The fan wheel of our robot vacuum has open blades, and this part closes them from above and leads the air into the middle. It spins with them at 14,000 rpm.

Take the plane of the blade tops and the fan's axis as datum. Seven ABS blades run there from a radius of 12.3 mm to 26.6 mm. Each has a ridge along its top, 0.7 mm wide and 0.35 mm high. The fixed housing cover lies 3.2 to 4.8 mm above the datum and has a hole of 25.2 mm diameter, through which the air comes in. Under it runs a lip, whose lower edge lies 2 mm above the datum and 27.7 mm from the axis at its closest. As little air as possible should leak back between cover and wheel. The housing wall stands 28.9 mm from the axis at its closest, and the motor drives with only 8 W. We need 100,000 a year.

ABS on ABS can be welded: the blades' ridges melt into the flat underside, and no screw or glue upsets the balance. The underside has no grooves to receive the ridges: grooves 0.35 mm deep would swallow them whole and leave them nothing to melt into. The ring reaches a radius of 27 mm, just past the blade tips, and is 1.3 mm thick. That leaves 1.9 mm to the cover above. The cover's lip clears the ring's rim by 0.7 mm both upward and outward.

A collar in the middle does two jobs. Downward, it dips 1 mm inside the blades' inner ends with about 0.2 mm to spare, and so centres the ring for welding. Upward, it rises 4 mm and enters the cover's hole by 0.8 mm. With an outside radius of 12 mm it runs 0.6 mm clear of the hole's edge, and air that leaks back has to pass that narrow gap. The eye inside is about 22 mm wide.

It is a plain injection moulding without slides. The welded wheel must be balanced as a whole.

CAD program (CadQuery, mm):

```python
"""Impeller shroud. The fan's axis is the z axis, and the blade tops lie at z = 57.6.
It is drawn as moulded, with a flat underside, but at its welded height, where the blades' unmelted ridges would overlap it by 0.35 mm.
Before welding it rests on the ridges, that much higher."""

import cadquery as cq

IMPELLER_R = 27
EYE_R = 12
IMPELLER_Z = (50.4, 57.6)

z = IMPELLER_Z[1]
shroud = (
    cq.Workplane("XZ")
    .polyline([
        (EYE_R - 1.1, z - 1),
        (EYE_R, z - 1),
        (EYE_R + 0.05, z),
        (IMPELLER_R, z),
        (IMPELLER_R, z + 1.3),
        (EYE_R + 0.1, z + 1.3),
        (EYE_R, z + 4),
        (EYE_R - 1, z + 4),
    ])
    .close()
    .revolve(360, (0, 0), (0, 1))
)

result = shroud
```
